This shaft carries a track wheel of a solar panel cleaning robot and turns it from a hollow-bore gearbox, with 35 N m at peak and a belt pull of 1.3 kN at 79 mm. Measured outward from the gearbox face, it meets the gearbox bore (18 mm, 6 mm key, open to 71 mm behind the face), a 20 x 42 x 12 bearing from 2.5 to 14.5 mm, a lip seal for a 25 mm shaft from 18 to 25 mm, a wheel hub with a 20 mm bore and 6 mm key from 34.3 to 85.3 mm, and a 15 x 32 x 9 bearing from 130.3 to 139.3 mm, whose inner ring is clamped by a cap with a central M6 screw. Everything beyond the seal runs in water and grit, and 300 are needed a year.

The seats fall in order along one axis, so this is a lathe part, turned between collet and centre. Stainless 303 cuts freely and doesn't rust under the seal lip.

The 25 mm section is the seal's track and also a collar: the inner bearing stops against one side and the hub against the other. From there the shaft steps down outward, 20, 18 and 15 mm, so hub and outer bearing go on from the end.

The outer bearing takes 1.3 kN × 71/126 = 0.73 kN. Where the 18 mm section begins, 49.5 mm from that bearing, bending is 36 N m, or about 63 MPa. Peak torque gives 31 MPa of shear in the 18 mm gearbox seat, before the keyway's notch.

Both keyways are 6 by 36 and 3.5 deep, on the same side, so one cutter makes both. The bearing seats are 0.01 mm oversize for a press fit. The end stops 0.3 mm inside the outer bearing's face, so the cap clamps the ring and not the shaft.

The model, in FreeCAD:

```python
"""Drive shaft. It stands on its inner end: z = 0 lies 68 mm behind the gearbox face, and +z points outward."""

import FreeCAD as App
import Part
from FreeCAD import Vector
from math import radians, tan

X, Y, Z = Vector(1, 0, 0), Vector(0, 1, 0), Vector(0, 0, 1)
T_TUB = 2.28
G14, G12 = 13.16, 20.96  # ISO 228 pipe threads
PITCH = {3: 0.5, 4: 0.7, 5: 0.8, 6: 1, 8: 1.25, 12: 1.5, G14: 1.337, G12: 1.814}
CORE = {3: 2.5, 4: 3.3, 5: 4.2, 6: 5, 8: 6.8, G14: 11.8, G12: 19.05}
BEARINGS = {"6001": (12, 28, 8), "6002": (15, 32, 9), "6004": (20, 42, 12), "6204": (20, 47, 14)}  # stainless, sealed on both sides
TUB_Y = 202
WALL_Y = TUB_Y - T_TUB
WHEEL_Y = 219
DISH_IN = 38
WEB_Y = WHEEL_Y + DISH_IN
HUB_SPIGOT = 16
OUTER_Y = 330
GEAR_BORE = 18
GEAR_FLANGE_T = 12
GEAR_Y = WALL_Y - GEAR_FLANGE_T
HUB_Y = 222


def spin(points, base=0):
    """A half section of (radius, height above base) revolved about the z axis."""
    corners = [Vector(r, 0, base + z) for r, z in points]
    section = Part.Face(Part.makePolygon(corners + corners[:1]))
    return section.revolve(Vector(0, 0, 0), Z, 360)


def drilled_depth(d, depth):
    """A blind thread is drilled three pitches deeper than it is tapped."""
    return depth + 3 * PITCH[d]


def tapped(z, d, depth):
    """A blind thread that goes down from z, with the drill's point."""
    r, deep = CORE[d] / 2, drilled_depth(d, depth)
    return spin([(0, 0), (d / 2, 0), (d / 2, -depth), (r, -depth), (r, -deep), (0, -deep - r / tan(radians(59)))], z)


def contour(steps, edge):
    """The (radius, z) corners of (diameter, length) steps from z = 0. Proud corners are chamfered."""
    size = [d / 2 for d, _ in steps]
    points, z = [], 0
    for k, (d, length) in enumerate(steps):
        for other, end, way in ((k - 1, z, 1), (k + 1, z + length, -1)):
            drop = size[k] - size[other] if 0 <= other < len(size) else 2 * edge
            c = min(edge, drop / 2, length / 3) if drop >= 0.5 else 0
            points += ([(d / 2 - c, end), (d / 2, end + way * c)] if c else [(d / 2, end)])[::way]
        z += length
    return points


def turned(outside, edge=0.5):
    """The lathe work of a round piece that stands on z = 0."""
    length = sum(step[1] for step in outside)
    return spin([(0, 0)] + contour(outside, edge) + [(0, length)])


def keyway(d, z, key):
    """A DIN 6885 seat in a shaft, on its +x side; key is (width, length, depth)."""
    width, length, depth = key
    x, r, h = d / 2 - depth, width / 2, (length - width) / 2
    slot = Part.Wire([
        Part.LineSegment(Vector(x, r, z - h), Vector(x, r, z + h)).toShape(),
        Part.Arc(Vector(x, r, z + h), Vector(x, 0, z + h + r), Vector(x, -r, z + h)).toShape(),
        Part.LineSegment(Vector(x, -r, z + h), Vector(x, -r, z - h)).toShape(),
        Part.Arc(Vector(x, -r, z - h), Vector(x, 0, z - h - r), Vector(x, r, z - h)).toShape(),
    ])
    return Part.Face(slot).extrude(X * (depth + 1))


END_THREAD = 17
KEY_6 = (6, 36, 3.5)
HUB_L = WEB_Y + HUB_SPIGOT - HUB_Y
SHAFT_START, SEAT_Y = GEAR_Y - 68, GEAR_Y + 2.5
HOUSING_Y = OUTER_Y - 12
CAP_Y = HOUSING_Y + BEARINGS["6002"][2]
DRIVE_SHAFT = [(GEAR_BORE - 0.03, SEAT_Y - SHAFT_START), (20.01, 12), (25, HUB_Y - SEAT_Y - 12), (19.97, HUB_L),
               (18, HOUSING_Y - HUB_Y - HUB_L), (15.01, 8.7)]
DRIVE_KEYS = [(GEAR_BORE, 32), (20, HUB_Y + HUB_L / 2 - SHAFT_START)]  # seat diameter, place along the shaft


def make_drive_shaft():
    part = turned(DRIVE_SHAFT)
    for d, z in DRIVE_KEYS:
        part = part.cut(keyway(d, z, KEY_6))
    return part.cut(tapped(CAP_Y - 0.3 - SHAFT_START, 6, END_THREAD))


result = make_drive_shaft()
Part.show(result)
```
